Design the floor of a plug-on sensor turret for a drone. It holds the pan servo and the spindle's foot, and keeps the turret in its well. Datum: the pan axis and the well's floor. That floor is 1.1 mm thick with an opening of 17.2 × 27.2 mm, from 14.8 mm ahead of the axis to 12.4 mm behind. The turret's housing above is 20.4 × 30.4 mm inside. The spindle's 4.5 mm stub ends 2.4 mm up, under a gear at 4.5 mm, and sensor wires leave through it. The servo case is 13 × 6.2 × 12 mm, top at 3.1 mm, with its output 3.5 mm right of the axis and 7.4 mm behind, for a gear distance of 8.2 mm. An electrical plug, 4.2 × 3.2 mm, passes down 12 mm ahead, between two 1.7 mm screws 9.2 mm apart. Behind the axis, space below is clear for 11 mm; ahead of it, the drone's chin lies 8.3 mm below the well's floor and carries the plug's socket. A pull near 10 N, and never above 15 N, must free the turret. Quantity: 60,000 a year.

The gears mesh well only if the stub and the servo keep their 8.2 mm, so the lower bearing and the servo's pocket are one moulding. Black ABS is stiff enough and springy enough for clips.

The plate is 20.2 × 30.2 × 1.1 mm and fits inside the housing. The pocket hangs 9.9 mm below the well's floor, with walls of about 1.2 mm. The bearing is a ring with a 4.6 mm bore, open below for the wires.

Two clips run along the opening's sides. Each is 1.2 mm thick and 4.3 mm high, with its barb 9.3 mm from the root, and bends 0.5 mm. The strain is 1.5 × 1.2 × 0.5 / 9.3² = 1.0 %, which ABS bears repeatedly. Each presses with about 2.5 N. The well is ABS too, and handbooks give ABS on ABS a friction of about 0.6. With upper faces at 45° on their barbs, the two clips would let go only at 2 × 2.5 × (0.6 + 1) / (1 − 0.6 × 1) = 20 N, 5 N above the limit. These faces therefore stand at 30° to the pull, and the clips let go at 2 × 2.5 × (0.6 + 0.58) / (1 − 0.6 × 0.58) = 9 N. The electrical plug's grip comes on top, so the whole pull is to be tested.

The model, in build123d:

```python
"""Turret base. The pan axis stands at x = 0, y = -64, and the well's floor lies at z = 39.5; ahead is -y, right is -x."""

import functools
import math
from types import SimpleNamespace as Sizes
from build123d import *

THIN = 1.1
DRAFT = 1
PLAY = 0.1  # a side, between mouldings
END_PLAY = 0.15  # along a pivot
GLUE = 0.04  # bond line
BIG = Sizes(d=1.7, pilot=1.35, clear=1.9, boss=3.6, recess=3.6)
SERVO = Sizes(long=13, wide=6.2, high=12, nose=3, boss_d=5, boss=1.2, spline_d=3, spline=2.5, flat=1.1, screw=1.2)
PAN_Y = -64
PLINTH = Sizes(half=11.3, y=(-81.6, -49), radius=4.5, z=39.5, band=44.1, top=48.4, top_half=9.7, top_y=(-79.7, -50.5))
GEAR = Sizes(module=0.4, pinion=24, wheel=17, z=(44, 46.4), backlash=0.06, angle=115)
SPINDLE = Sizes(d=5.1, top_d=4.9, bore=2.6, flat=2.15, draft=0.65, play=0.16, press=0.06, stub=(4.5, 2.1), stub_play=0.1)
TURRET_SCREW = (4.6, -76)
WELL_HOLE = (-8.6, 8.6, -78.8, -51.6)
CLIP = Sizes(y=(-74.5, -63.5), root=-60, thick=1.2, slit=1, barb=0.5, slope=30, long=3, z=36.3)  # two hold the turret in its well; a pull near 10 N should free it, so the barbs' upper faces slope 30 degrees to the pull
DOCK = Sizes(plug=(4.2, 3.2), shroud=0.7, z=34.5, ear=0.8, screw=5.4)  # the turret's plug and its socket on the chin


def tan(angle):
    return math.tan(math.radians(angle))


def polar(radius, angle, centre=(0, 0)):
    return centre[0] + radius * math.cos(math.radians(angle)), centre[1] + radius * math.sin(math.radians(angle))


def rect(x0, x1, y0, y1, radius=0):
    return [(x0, y0, radius), (x1, y0, radius), (x1, y1, radius), (x0, y1, radius)]


def outline(corners, z=0, inset=0):
    """A wire through counter-clockwise corners (x, y, radius), moved in by inset."""
    points, ends = [Vector(c[0], c[1], z) for c in corners], []
    for k, here in enumerate(points):
        come, go = (here - points[k - 1]).normalized(), (points[(k + 1) % len(points)] - here).normalized()
        turn = math.atan2(come.cross(go).Z, come.dot(go))
        inward = Vector(0, 0, 1).cross(come + go).normalized()
        here += inward * inset / math.cos(turn / 2)
        radius = corners[k][2] and max(corners[k][2] - math.copysign(1, turn) * inset, 0.2)
        reach, bulge = radius * abs(math.tan(turn / 2)), math.copysign(radius / math.cos(turn / 2) - radius, turn)
        ends.append((here - come * reach, here + inward * bulge, here + go * reach) if radius else (here,))
    edges = []
    for corner, after in zip(ends, ends[1:] + ends[:1]):
        edges += [Edge.make_three_point_arc(*corner)] * 1 if len(corner) > 1 else []
        edges.append(Edge.make_line(corner[-1], after[0]))
    return Wire(edges)


def ruled(*wires):
    return Solid.make_loft(wires, ruled=True)


def prism(corners, z0, z1, draft=DRAFT, inset=0):
    """The outline at z0, narrowing by the draft on its way up or down to z1."""
    return ruled(outline(corners, z0, inset), outline(corners, z1, inset + abs(z1 - z0) * tan(draft)))


def block(x0, x1, y0, y1, z0, z1):
    return Solid.make_box(abs(x1 - x0), abs(y1 - y0), abs(z1 - z0), Plane((min(x0, x1), min(y0, y1), min(z0, z1))))


def peg(at, d, z0, z1, draft=0.0):
    """Round, d across at z0, narrowing by the draft on its way to z1."""
    plane, high = Plane((*at, z0), x_dir=(1, 0, 0), z_dir=(0, 0, z1 - z0)), abs(z1 - z0)
    return Solid.make_cone(d / 2, d / 2 - high * tan(draft), high, plane) if draft else Solid.make_cylinder(d / 2, high, plane)


def boss(at, d, tip, root):
    return peg(at, d, tip, root, -0.8)


def turned(profile, at=(0, 0)):
    """A profile of (radius, z) revolved about the upright through at."""
    return Pos(*at) * Solid.revolve(Face(Wire.make_polygon([(r, 0, z) for r, z in profile])), 360, Axis.Z)


def both(*solids):
    return [copy for solid in solids for copy in (solid, solid.mirror(Plane.YZ))]


def cut(*solids):
    add(list(solids), mode=Mode.SUBTRACT)


def plinth_plan(grow=0.0):
    return rect(-PLINTH.half - grow, PLINTH.half + grow, PLINTH.y[0] - grow, PLINTH.y[1] + grow, PLINTH.radius + grow)


PINION_AT = polar(GEAR.module * (GEAR.pinion + GEAR.wheel) / 2, GEAR.angle, (0, PAN_Y))
PAN_LEAD = (PINION_AT[0] + SERVO.long - SERVO.nose - 1.3, PINION_AT[1] - SERVO.wide / 2)
SERVO_TOP = GEAR.z[0] - SERVO.boss - 0.2
BASE_TOP = PLINTH.z + THIN
STUB_END = GEAR.z[0] - SPINDLE.stub[1]


def servo_plan(grow=0.0):
    x, y = PINION_AT
    return rect(x - SERVO.nose - grow, x - SERVO.nose + SERVO.long + grow, y - SERVO.wide / 2 - grow, y + SERVO.wide / 2 + grow, 0.3 + grow)


def lead_bay(grow=0.0):
    """The servo's lead rises beside its case."""
    x, y = PAN_LEAD
    return rect(x - 1.2 - grow, x + 1.2 + grow, y - 2.3 - grow, y + 1, 0.3 + grow)


def lead_window():
    """The sensor's lead leaves the spindle's foot toward the plug."""
    return prism(rect(-1.2, 1.2, PAN_Y - 7, PAN_Y, 0.5), STUB_END + 0.1, PLINTH.z - 1, -DRAFT)


def dock_plan(grow=0.0):
    """The turret's plug, with one corner cut off as its key."""
    x, y, key = DOCK.plug[0] / 2 + grow, DOCK.plug[1] / 2 + grow, 0.8 + grow / 2
    return [(-x, -y, 0), (x - key, -y, 0), (x, key - y, 0), (x, y, 0), (-x, y, 0)]


CLIP_X, BARB_Z = WELL_HOLE[1] - PLAY, PLINTH.z - THIN - CLIP.barb / tan(CLIP.slope) - 0.02


@functools.cache
def make_turret_base():
    low, axis, (tip, free), ring = SERVO_TOP - SERVO.high, (0, PAN_Y), CLIP.y, GEAR.z[0] - END_PLAY
    bore, peak = (SPINDLE.stub[0] + SPINDLE.stub_play) / 2, WELL_HOLE[1] + CLIP.barb
    with BuildPart() as base:
        add(prism(plinth_plan(-THIN - PLAY), PLINTH.z, BASE_TOP, 0))
        cut(*both(block(CLIP_X - CLIP.thick - CLIP.slit, PLINTH.half, tip - CLIP.slit, free, PLINTH.z, BASE_TOP)))
        add([prism(plan, PLINTH.z, low - 1, 0.6) for plan in (servo_plan(1.3), lead_bay(1.25))])
        # The spindle's lower bearing and the servo's pocket fix the gears' distance in one moulding
        add(boss(axis, 2 * bore + 2, ring, BASE_TOP))
        cut(turned([(0, PLINTH.z), (bore + 0.05, PLINTH.z), (bore, STUB_END), (bore, ring - 0.3), (bore + 0.3, ring), (0, ring)], axis), lead_window())
        cut(prism(servo_plan(GLUE), low, BASE_TOP + 1, -0.55), prism(lead_bay(), low, BASE_TOP + 1, -0.55))
        # Clips
        barb = [(CLIP_X - 0.1, CLIP.z), (peak, BARB_Z - 0.2), (peak, BARB_Z), (CLIP_X - 0.1, BARB_Z + (peak - CLIP_X + 0.1) / tan(CLIP.slope))]
        add(both(prism(rect(CLIP_X - CLIP.thick, CLIP_X, tip, CLIP.root), BASE_TOP, CLIP.z, 0.55),
                 Solid.extrude(Face(Wire.make_polygon([(x, tip + 0.2, z) for x, z in barb])), (0, CLIP.long, 0))))
        cut(*both(peg(TURRET_SCREW, BIG.clear, PLINTH.z, BASE_TOP)), Pos(0, TURRET_SCREW[1]) * prism(dock_plan(PLAY), PLINTH.z, BASE_TOP, 0))
    return base.part


result = make_turret_base()
```
